The right-hand knee plate of a powered leg has a recess, 3 mm deep, in its outer face. A data lead is sometimes tucked into it during laboratory sessions, and something must keep the lead from springing out while the knee swings.

- The plate offers two M2 threaded holes, one on each side of the recess. Measured from the knee's axis they lie 25 mm forward and 6 mm down, and 29 mm forward and 54 mm down.
- The plate's outer face is flat around both holes.
- Expect knocks from hands and furniture, about 20 N at mid-span, without a lasting bend.
- It comes off with a hex key whenever a lead is fitted.
- Dry indoor use; 3 a year.

The two holes are 48.2 mm apart, so the simplest answer is a flat strip across them. I cut it by laser from 1.5 mm sheet, 7 mm wide with fully round ends, which leaves no corner to catch on trousers. A 2.4 mm hole at each end clears the M2 screw and leaves 2.3 mm of metal around it.

The strip needs no bend, because the recess already gives the lead its depth.

A 20 N knock at mid-span bends it with 20 x 48.2 / 4 = 241 Nmm. Over a section modulus of 2.6 mm³ that is 92 MPa, far below the yield of 301 spring steel, so it springs back. Being stainless, it needs only tumbling to take the edges off.

CAD program (CadQuery, mm):

```python
"""Lead clip. Bridges the right crank's recess, where the tether is tucked in when one is used."""

import math

import cadquery as cq

CLEAR = {2: 2.4, 2.5: 2.9, 3: 3.4, 4: 4.5, 5: 5.5, 6: 6.6, 10: 11}
CLIP_ENDS, CLIP_W, CLIP_SHEET = ((25, -6), (29, -54)), 7, 1.5

(x0, y0), (x1, y1) = CLIP_ENDS
length = math.dist(*CLIP_ENDS) + CLIP_W
angle = math.degrees(math.atan2(y1 - y0, x1 - x0))

result = (
    cq.Workplane("XY")
    .pushPoints([((x0 + x1) / 2, (y0 + y1) / 2)])
    .slot2D(length, CLIP_W, angle)
    .pushPoints(CLIP_ENDS)
    .circle(CLEAR[2] / 2)
    .extrude(CLIP_SHEET)
)
```
